To turn the claw of a toy arm by 180°, an acetal bevel wheel of module 1 turns through 120° and drives this gear at a right angle. The wheel is a sector, with 17 of a full wheel's 30 teeth. Heights run along the gear's axis from the point where both axes cross. The claw's collar comes down from above with a spigot 7.4 mm across and 6.4 mm over two flats, ending at 21.3 mm; gear and collar must stay together. Four ribs on the spigot's top 3 mm, which are crushed as it is pressed in, measure 7.6 mm across and 6.6 mm over the flats. At rest the wheel's axis lies at 45° to the flats and one of its teeth points straight up, so a gap between two of the gear's teeth must face it. The bearing above ends at 26.5 mm. A rod with a 10 mm head runs through the middle, slides 18 mm downward, and at rest its head must bear upward at 21 mm. Radial room is 12 mm up to 18 mm high and 8.5 mm above 20 mm. If the claw is held while a thumb pushes hard, the gear sees about 100 N·mm. 50,000 a year.

The ratio is fixed by the angles: 180 / 120 = 1.5, so 30 / 1.5 gives 20 teeth. The mating wheel is acetal, so ABS suits this one and gives a firm press fit.

The pitch radius is 10 mm at the large end, and the teeth are about 4 mm long. In the worst case they carry 100 / 8.9 = 11 N, roughly 10 MPa in one tooth.

From below, an 11 mm bore lets the rod's head travel. It ends in a floor at 21 mm, and there the head bears and holds the claw in place. Above the floor, the hole has two flats that match the spigot. It fits closely only over the top 3 mm and is 0.3 mm wider below, so the collar is pressed in over a short length.

The neck stops at 26.3 mm and leaves 0.2 mm below the bearing. The gear is moulded along its axis and parted behind the teeth.

The part in FreeCAD (millimetres):

```python
"""Roll gear. The two axes cross at z = CUP_TOP, so each z here is 26.5 more than the brief's height."""

import math
import FreeCAD as App
import Part
from FreeCAD import Vector

DRAFT = 1
PLAY = 0.2
NOTCH_AT = 45
CUP_TOP = 26.5
JOURNAL_END = 53
BEVEL_MODULE = 1
WHEEL_TEETH = 30
CROWN_TEETH = 20
SPIGOT_END = 47.5
SPIGOT_D = 7.4
SPIGOT_FLATS = 6.4
ROD_HEAD_D = 10


def sin(angle):
    return math.sin(math.radians(angle))


def cos(angle):
    return math.cos(math.radians(angle))


def tan(angle):
    return math.tan(math.radians(angle))


def polar(radius, angle):
    return radius * cos(angle), radius * sin(angle)


def lathe(profile):
    """A profile of (radius, height) turned about the z axis."""
    points = [Vector(r, 0, z) for r, z in profile]
    face = Part.Face(Part.makePolygon(points + points[:1]))
    return face.revolve(Vector(0, 0, 0), Vector(0, 0, 1), 360)


def cone(d, z0, z1, draft=DRAFT):
    """A round of diameter d at z0, narrowing by the draft toward z1."""
    return Part.makeCone(d / 2, d / 2 - (z1 - z0) * tan(draft), z1 - z0, Vector(0, 0, z0))


def flank(pitch_r, module, pressure, radius):
    """Half the angle that an involute tooth spans at a radius, less its backlash."""
    def involute(r):
        a = math.acos(min(pitch_r * cos(pressure) / r, 1))
        return math.tan(a) - a
    return math.degrees((math.pi / 4 - 0.06) * module / pitch_r + involute(pitch_r) - involute(radius))


def tooth(pitch_r, module, pressure=20):
    """One tooth on the +x axis, reaching a little into its wheel."""
    base, root, tip = max(pitch_r * cos(pressure), pitch_r - 1.2 * module), pitch_r - 1.6 * module, pitch_r + module
    up = [Vector(*polar(r, flank(pitch_r, module, pressure, r)), 0) for r in (base, (base + tip) / 2, tip)]
    up = [Vector(root, up[0].y, 0)] + up
    down = [Vector(p.x, -p.y, 0) for p in up]
    return Part.Wire([
        Part.LineSegment(down[0], up[0]).toShape(),
        Part.LineSegment(up[0], up[1]).toShape(),
        Part.Arc(up[1], up[2], up[3]).toShape(),
        Part.LineSegment(up[3], down[3]).toShape(),
        Part.Arc(down[3], down[2], down[1]).toShape(),
        Part.LineSegment(down[1], down[0]).toShape(),
    ])


def bevel_teeth(teeth, mate, turn, count):
    """So many teeth of a bevel gear about z, whose cones meet at the origin; they run on past both ends of the face."""
    cone_angle, reach = math.degrees(math.atan2(teeth, mate)), BEVEL_MODULE * math.hypot(teeth, mate) / 2
    virtual = reach * tan(cone_angle)
    tilt = App.Placement(Vector(0, 0, 0), App.Rotation(Vector(0, 1, 0), cone_angle))
    place = tilt * App.Placement(Vector(-virtual, 0, reach), App.Rotation())
    section = tooth(virtual, BEVEL_MODULE)
    ends = []
    for k in (0.6, 1.25):
        scale = App.Matrix()
        scale.scale(k, k, k)
        ends.append(section.transformGeometry(scale * place.toMatrix()))
    one = Part.makeLoft(ends, True, True)
    root = cone_angle - math.degrees(math.atan2(1.25 * BEVEL_MODULE, reach))
    body = lathe([(0, 1), (tan(root), 1), (24 * tan(root), 24), (0, 24)])
    return body.fuse([one.rotated(Vector(0, 0, 0), Vector(0, 0, 1), turn + 360 * k / teeth) for k in range(count)])


def flatted(d, flats, z0, z1):
    """A round with two flats."""
    barrel = Part.makeCylinder(d / 2, z1 - z0, Vector(0, 0, z0))
    return barrel.common(Part.makeBox(2 * d, flats, z1 - z0, Vector(-d, -flats / 2, z0)))


top, face = JOURNAL_END - PLAY, CUP_TOP + 11.6
gear = bevel_teeth(CROWN_TEETH, WHEEL_TEETH, NOTCH_AT + 90 + 180 / CROWN_TEETH, CROWN_TEETH).translated(Vector(0, 0, CUP_TOP))
gear = gear.common(lathe([(0, face), (10.1, face), (10.2, CUP_TOP + 18), (7.4, CUP_TOP + 18.6), (0, CUP_TOP + 18.6)]))
gear = gear.fuse(lathe([(0, CUP_TOP + 18), (7.4, CUP_TOP + 18), (7.3, SPIGOT_END + 0.8), (5.8, SPIGOT_END + 2), (5.7, top), (0, top)])).removeSplitter()
gear = gear.cut(cone(ROD_HEAD_D + 1, face, SPIGOT_END, DRAFT))
gear = gear.cut(flatted(SPIGOT_D + 0.3, SPIGOT_FLATS + 0.3, SPIGOT_END, top - 3))
gear = gear.cut(flatted(SPIGOT_D, SPIGOT_FLATS, top - 3, top))

result = gear.removeSplitter()
Part.show(result)
```
